A spraying drone stands on four legs of 20 mm aluminium tube, 1.5 mm thick. Each hangs from the underside of a flat 3 mm hub plate and splays outward by 15°. Needed: the fitting between leg and plate, 4,000 a year, one design for all four corners.

- The plate has M4 clearance holes at ±19 mm fore and aft and ±14 mm across, about the point where the leg's axis meets its underside.
- The foot is 592 mm down the leg from that point.
- Hard landing: 190 N straight up at each foot.
- The leg must not pull out or turn in flight.
- A foam seal with a 25 mm hole hugs the fitting, starting about 23 mm below the plate. The surface there must be round and no more than 29 mm across.
- Mud, rinsing water and chemical mist, up to 40 °C.

Because the leg splays, landing bends it: 190 N × sin 15° × 592 mm = 29 N m at the plate. The fitting is a tube socket on a slanted flange, a shape that moulds well in glass-filled nylon, drawn along the leg.

The socket is 27.6 mm across at the flange. Ignoring its gussets, its section modulus there is about 1,340 mm³, so the stress is 22 MPa. Two gussets stand in the plane of the splay, where the bending is. They run out before the foam seal begins, so the seal grips a round surface.

The flange is 48 × 43 mm along the plate and 4 mm thick. With bolt rows 28 mm apart, each of the two loaded M4 bolts takes about 0.5 kN.

The tube enters 46 mm deep and stops on a ledge. A moulded bore needs draft, so I bore it afterwards to a straight 20.2 mm for an even glue line. An M4 cross bolt, 44 mm from the plate, holds the leg if the glue fails.

The model, in CadQuery:

```python
"""Leg socket. The leg runs down along -z; the flange leans by the leg's splay."""

import math
import cadquery as cq

CLEAR = {3: 3.4, 4: 4.5, 5: 5.5}  # clearance holes
DRAFT = 1.0
CORE_DRAFT = 0.6
LEAD_IN = 0.6
CLOCK_HOLE_D = 4.1  # close on an M4 bolt that clocks a fitting on its tube
BORING_STOCK = 0.15  # left at the mouth of a moulded socket that is bored afterwards
BOND = 0.1  # bond line in a bored socket
GEAR_D = 20
LEG_SPLAY = 15
SOCKET_FLANGE, SOCKET_T, SOCKET_L, SOCKET_R = (48, 42), 4, 54, 13.9
SOCKET_LEDGE, SOCKET_FLOOR, SOCKET_BOLT_AT = 5, 8, 44
SOCKET_BOLTS = [(x, y) for x in (-19, 19) for y in (-14, 14)]


def tan(degrees):
    return math.tan(math.radians(degrees))


def rib(start, end):
    """A rib along z between two rectangles, each given as z, inner y, outer y, width."""
    (z0, a0, b0, w0), (z1, a1, b1, w1) = start, end
    return (
        cq.Workplane("XY", origin=(0, 0, z0))
        .moveTo(0, (a0 + b0) / 2)
        .rect(w0, b0 - a0)
        .workplane(offset=z1 - z0)
        .moveTo(0, (a1 + b1) / 2)
        .rect(w1, b1 - a1)
        .loft(ruled=True)
    )


def turned(points):
    """A solid of revolution about z, from its outline as radius and z."""
    return cq.Workplane("XZ").polyline(points).close().revolve(360, (0, 0, 0), (0, 1, 0))


def socket_radii(diameter, depth, bored, stock=BORING_STOCK, draft=CORE_DRAFT):
    """A tube's socket at its floor and at its mouth: bored straight, or as its core leaves it."""
    seat = diameter / 2 + BOND
    return (seat, seat) if bored else (seat - stock - depth * tan(draft), seat - stock)


# the bottom plate's underside, seen from the leg
SOCKET_PLATE = cq.Plane(
    origin=(0, 0, 0),
    xDir=(1, 0, 0),
    normal=(0, math.sin(math.radians(LEG_SPLAY)), math.cos(math.radians(LEG_SPLAY))),
)
machined = True

seat, lean = GEAR_D / 2 + BOND, tan(CORE_DRAFT)
floor, mouth = socket_radii(GEAR_D, SOCKET_L - SOCKET_FLOOR, machined)

flange = (
    cq.Workplane("XY", origin=(0, 0, 8))
    .placeSketch(cq.Sketch().rect(*SOCKET_FLANGE).vertices().fillet(5))
    .extrude(-20, taper=DRAFT)
    .intersect(
        cq.Workplane(SOCKET_PLATE)
        .workplane(offset=-SOCKET_T)
        .box(100, 100, 50, centered=(True, True, False))
    )
)
boss = turned([(0, 6), (SOCKET_R, 6), (SOCKET_R - (SOCKET_L + 6) * lean, -SOCKET_L), (0, -SOCKET_L)])
gusset = rib((6, 10, 20.5, 3.2), (-22, 10, SOCKET_R - 1, 2.4))
bore = turned([
    (0, 8), (seat + 0.8, 8), (seat + 0.5, -SOCKET_LEDGE), (seat - 1.7, -SOCKET_LEDGE),
    (seat - 1.6, -SOCKET_FLOOR), (floor, -SOCKET_FLOOR),
    (mouth, LEAD_IN - SOCKET_L), (mouth + LEAD_IN, -SOCKET_L), (0, -SOCKET_L),
])

body = (
    flange.union(boss)
    .union(gusset)
    .union(gusset.rotate((0, 0, 0), (0, 0, 1), 180))
    .cut(cq.Workplane(SOCKET_PLATE).box(100, 100, 50, centered=(True, True, False)))
    .cut(bore)
)
if machined:
    bolt_holes = (
        cq.Workplane(SOCKET_PLATE)
        .pushPoints(SOCKET_BOLTS)
        .circle(CLEAR[4] / 2)
        .extrude(SOCKET_T + 1, both=True)
    )
    clock_hole = (
        cq.Workplane("YZ")
        .center(0, -SOCKET_BOLT_AT)
        .circle(CLOCK_HOLE_D / 2)
        .extrude(20, both=True)
    )
    body = body.cut(bolt_holes).cut(clock_hole)

result = body
```
